Bare enamelled wire must not touch the steel can of our stepper motor, and this part keeps the two apart.

Heights are from the steel yoke that the coil former stands on. The former's two flanges are 30.4 mm across, from 0 to 6.1 mm high. The winding between them reaches 29.9 mm. Round it is a cup of 33.4 mm bore, whose floor is at 6.4 mm and has an inner corner of 1 mm radius.

On one side the former has a terminal block, 5.4 mm wide and 0.8 high, which runs outward from the lower flange. The wire's ends leave over it, and a cover's hook 5 mm wide reaches in above it.

The part goes on along the axis after winding, without tools, and must stay put until the cup closes over it. The winding may reach 120 °C. 1,000,000 a year.

It has to slip over finished windings and then hold by itself, so it is an open spring ring. The free bore is 30.0 mm, 0.4 under the flanges. Being open, it only bends: 0.45 mm x (1/15.45 − 1/15.65) x 9,500 MPa is about 3.5 MPa. A closed ring would stretch by 1.3% and carry some 125 MPa for good.

PBT-GF30 stands the heat and keeps its grip. The ring is injection-moulded in a plain two-plate mould, with 0.5° of draft on its walls.

The wall is 0.9 mm. Sprung on, the ring measures about 32.3 mm, which leaves 0.5 mm to the cup all round. At 5.9 mm high it covers the winding and stays 0.5 mm below the cup's floor.

The gap is moulded 6 mm wide at the foot and opens to about 7 mm on the flanges. It takes in the terminal block, which keys the ring, and lets the wires and the hook through. A 0.4 mm chamfer at the foot spreads the ring over the flanges.

The model, in build123d:

```python
"""Coil ring. A clip that keeps the winding off the cup; it is open at the terminals, where the bobbin's block keys it."""

import math
from build123d import *

CAN_D = 35
YOKE_CUT_W = 6
BOBBIN_D = 30.4
RING_BORE = BOBBIN_D - 0.4      # free: the open ring springs onto the bobbin's flanges
RING_WALL, RING_H = 0.9, 5.9
RING_LEAD = 0.4                 # chamfer that spreads it
DRAFT = 0.5


def lean(height, angle=DRAFT):
    """What a drafted wall gains over a height."""
    return height * math.tan(math.radians(angle))


bore, taper = RING_BORE / 2, lean(RING_H)
with BuildPart() as ring:
    with BuildSketch(Plane.XZ):
        Polygon((bore, RING_LEAD), (bore + RING_LEAD, 0), (bore + RING_WALL + taper, 0), (bore + RING_WALL, RING_H), (bore + taper, RING_H), align=None)
    revolve(axis=Axis.Z)
    with BuildSketch(Plane.XZ):
        gap = YOKE_CUT_W / 2
        Polygon((-gap, 0), (gap, 0), (gap + taper, RING_H), (-gap - taper, RING_H), align=None)
    extrude(amount=CAN_D / 2, mode=Mode.SUBTRACT)

result = ring.part
```
